- Carries a boat's electronics in a sealed plastic box and spreads their heat.
- Positions in mm from the middle of the box's floor, x forward, y to port.
- Room inside: 114 × 194, less 12 mm square posts in the corners.
- M3 bosses, 5 mm high: (±36, ±90).
- Press-in standoffs, for 4.2 mm holes: (-47/-1, -77/-5) and (-22/42, 21/79).
- Two speed controllers, 17 × 34, taped on at (18, -50) and (42, -46); a modem, 20 × 50, at (-40, 42).
- Leads rise from the floor at (14, -8) and (42, -8) and are already in place; each needs 16 mm.
- No metal under a radio antenna: x from -10 to 26, y above 68.
- Each controller gives off about 9 W in bursts.
- 100 a year.

The bursts are short, so the plate works mainly as a heat store. In 2.28 mm 5052 it weighs about 110 g and takes up roughly 100 J/K. Two controllers at 9 W for a minute then warm it by about 11 K. Long runs at full power depend on the plastic box shedding the heat, and need a test.

It is flat and full of cut-outs, which suits laser cutting with no tooling. At 108 × 188 mm it keeps 3 mm from the walls, and its corners are notched 1 mm clear of the posts.

The slot for the leads is 16 mm wide and open at the forward edge, so the plate goes in round wires that are already fitted. A notch 44 mm wide and 30 mm deep in the port edge keeps metal away from the antenna. Four 3.4 mm holes take the boss screws. The eight standoff holes are drilled to 4.2 mm, since a press fit needs a truer hole.

The part in CadQuery (millimetres):

```python
"""Heat spreader. Its underside, which lies on the bosses, is at z = 0.

The leads, boards and notch are listed from the middle of the boat's deck; in_box() turns them into places from the middle of the box's floor.
"""

import cadquery as cq

SIDES = (-1, 1)  # starboard, port
CLEAR = {3: 3.4, 4: 4.5, 5: 5.5, 6: 6.6, 8: 9}  # ISO 273 clearance holes
BOX_X = -100
BOX_L = 120
BOX_W = 200
POST_W = 15
FLOOR_SOCKETS = [(-86, -8), (-58, -8)]
PLATE_L = 108
PLATE_W = 188
PLATE_T = 2.28
GLAND_ROOM = 16
BOSS_PITCH = (72, 180)
RADIO_NOTCH_X, RADIO_NOTCH = -92, (44, 30)
STANDOFF_D = 4.2
PCB_INSET = 4
POWER_AT, POWER_SIZE = (-124, -41), (54, 80)
CONTROL_AT, CONTROL_SIZE = (-90, 50), (72, 66)


def corners(x, y):
    return [(i * x, j * y) for i in SIDES for j in SIDES]


PLATE_SCREWS = [(BOX_X + x, y) for x, y in corners(BOSS_PITCH[0] / 2, BOSS_PITCH[1] / 2)]


def in_box(x, y):
    return x - BOX_X, y


def board_holes(size):
    return corners(size[0] / 2 - PCB_INSET, size[1] / 2 - PCB_INSET)


STANDOFFS = [(cx + x, cy + y) for (cx, cy), size in ((POWER_AT, POWER_SIZE), (CONTROL_AT, CONTROL_SIZE)) for x, y in board_holes(size)]


def rounded_blocks(places, length, width):
    return cq.Workplane("XY").pushPoints(places).rect(length, width).extrude(PLATE_T).edges("|Z").fillet(3)


plate = cq.Workplane("XY").rect(PLATE_L, PLATE_W).extrude(PLATE_T)
for d, places in ((CLEAR[3], PLATE_SCREWS), (STANDOFF_D, STANDOFFS)):
    plate = plate.cut(cq.Workplane("XY").pushPoints([in_box(*p) for p in places]).circle(d / 2).extrude(PLATE_T))

leads = (
    cq.Workplane("XY")
    .pushPoints([in_box(FLOOR_SOCKETS[0][0] + PLATE_L / 2, FLOOR_SOCKETS[0][1])])
    .slot2D(PLATE_L + GLAND_ROOM, GLAND_ROOM)
    .extrude(PLATE_T)
)
plate = plate.cut(leads)  # clears the floor sockets' leads
plate = plate.cut(rounded_blocks([in_box(RADIO_NOTCH_X, PLATE_W / 2)], RADIO_NOTCH[0], 2 * RADIO_NOTCH[1]))  # no metal under the processor's antenna
plate = plate.cut(rounded_blocks(corners(BOX_L / 2, BOX_W / 2), 2 * (POST_W + 1), 2 * (POST_W + 1)))  # clears the posts

result = plate
```
